This plate is the main deck of a 5-inch quadcopter: it presses on four arm roots below and carries the electronics above, outdoors, 1,000 a year. From the main board stack's centre, with y rearward, it takes M3 screws at (±14.6, −26.5), (±14.4, 28.1) and (±12.5, 76.2) mm, boards on 30.5 and 20 mm M3 squares, and at y = 50.8 a video unit on a 30.5 mm M3 or 25.5 and 20 mm M2 squares; M3 arm screws arrive at (±25.7, −17.7) and (±25.2, 25.3) and are tightened from below alone. A holder for an 11 mm wide receiver hangs beneath on M2 screws at (±4, 40.4), which mustn't lift the video unit; wires come up between y = 47 and 68 and near y = 33, and each arm applies up to 1.3 N·m.

The deck has to clamp and carry boards, so I rout it from 2.5 mm T700 twill carbon-fibre laminate, which is stiff and light. That thickness also holds the 2 mm shank of a press nut. Four 4.2 mm holes take these nuts, so the arm screws need no spanner above. Carbon conducts, so the deck can't insulate the boards: the main stack stands on nylon nuts 2.4 mm thick, and a video unit with bare contacts beneath needs an insulating sheet under it. The deck also closes the receiver's holder from above, so a receiver with bare contacts on top needs insulating tape over them.

Four lobes reach out to about x = 34, beyond the arm screws, so each root is pressed over a length and not only at its screws. Behind them the plate narrows to about 16 mm each side between the video unit's corner holes, and widens again round them.

The receiver holder's two M2 holes are countersunk to 4 mm across, so 3.8 mm heads sink just below the surface and the video unit lies flat. The long window is 22.2 mm by 9 mm: wires pass, but an 11 mm receiver can't come up through it. A smaller window ahead passes other leads. The upper edges have a 0.5 mm chamfer, so wires that bend over them don't meet a sharp corner.

CAD program (CadQuery, mm):

```python
"""Middle plate."""

import math

import cadquery as cq

PLATE_T = 2.5
PLATE_CHAMFER = 0.5
M2_CLEAR = 2.2
M3_CLEAR = 3.2
FRONT_NUT, REAR_NUT = (25.7, -17.7), (25.2, 25.3)
MID_POST, REAR_POST = (14.4, 28.1), (12.5, 76.2)
CHEEK_SCREW_X = 14.6
CHEEK_HEEL = (CHEEK_SCREW_X, -26.5)
STACK, SMALL_STACK = 30.5, 20  # standard 30.5 and 20 mm board patterns, M3
VIDEO_Y, VIDEO_M2 = 50.8, (25.5, 20)  # standard video unit patterns: 30.5 mm in M3, 25.5 and 20 mm in M2
WAIST_X, BULKHEAD_Y, ROOT_END_Y = 22.3, -31.3, 32
FRONT_WAIST = [(24.5, -8.2, 6), (WAIST_X, -4, 4)]
BULKHEAD = [(9.6, BULKHEAD_Y, 1), (17.7, BULKHEAD_Y, 1), (20.5, -25.3, 6)]
REAR_WAIST = (WAIST_X, 5, 5)
ROOT_FLANK = (21.6, ROOT_END_Y, 2)
LOBES = [(33.8, -13.6, 1), *FRONT_WAIST, REAR_WAIST, (34, 21.4, 1), (25.7, 35.5, 1), ROOT_FLANK]
MIDDLE_PLATE = [(4.5, -25, 2), *BULKHEAD, (27.8, -26.8, 1), *LOBES, (18.8, ROOT_END_Y + 0.4, 1.5), (18.7, 37.8, 2), (16.7, 40.5, 2), (15.9, 62.3, 2),
                (18.8, 65.2, 2), (16.2, 73.5, 4), (15.6, 79.3, 3), (9.6, 79.3, 2.8), (8, 72.9, 2.5)]
LEAD_WINDOW = [(3.4, 30.3, 1.3), (3.4, 35.3, 1.3)]
RECEIVER_WINDOW = [(4.5, 46.5, 2), (4.5, 68.7, 3)]
TRAY_SCREW = (4, 40.4)
PRESS_HOLE = 4.2
TAPPER_HEAD = 3.8
TAPPER_SINK = 0.1


def outline(corners):
    """A closed wire through corners (x, y, radius)."""
    points = [cq.Vector(x, y) for x, y, _ in corners]
    arcs = []
    for i, (_, _, r) in enumerate(corners):
        p = points[i]
        back = (points[i - 1] - p).normalized()
        ahead = (points[(i + 1) % len(points)] - p).normalized()
        reach = r / math.tan(back.getAngle(ahead) / 2)
        start, end = p + back * reach, p + ahead * reach
        arcs.append(((start.x, start.y), (end.x, end.y)))
    sketch = cq.Workplane("XY").moveTo(*arcs[-1][1])
    for start, end in arcs:
        sketch = sketch.lineTo(*start).tangentArcPoint(end, relative=False)
    return sketch.close()


def about_y(half):
    return half + [(-x, y, r) for x, y, r in reversed(half)]


def pair(*places):
    """Each place on the left and on the right."""
    return [(side * x, y) for x, y in places for side in (1, -1)]


def square(pitch, y=0):
    return pair((pitch / 2, y - pitch / 2), (pitch / 2, y + pitch / 2))


def plate(half, thickness, windows, holes):
    """A symmetric plate, chamfered round its upper edge and its windows; holes: {diameter: places}."""
    part = outline(about_y(half)).extrude(thickness)
    for window in windows:
        part = part.cut(outline(about_y(window)).extrude(thickness))
    part = part.faces(">Z").edges().chamfer(PLATE_CHAMFER)
    for d, places in holes.items():
        part = part.faces(">Z").workplane(origin=(0, 0, 0)).pushPoints(places).hole(d)
    return part


holes = {M3_CLEAR: pair(CHEEK_HEEL, MID_POST, REAR_POST) + square(STACK) + square(SMALL_STACK) + square(STACK, VIDEO_Y),
         M2_CLEAR: [place for pitch in VIDEO_M2 for place in square(pitch, VIDEO_Y)],
         PRESS_HOLE: pair(FRONT_NUT, REAR_NUT)}

result = (
    plate(MIDDLE_PLATE, PLATE_T, [LEAD_WINDOW, RECEIVER_WINDOW], holes)
    .faces(">Z")
    .workplane(origin=(0, 0, 0))
    .pushPoints(pair(TRAY_SCREW))
    .cskHole(M2_CLEAR, TAPPER_HEAD + 2 * TAPPER_SINK, 90)
)
```
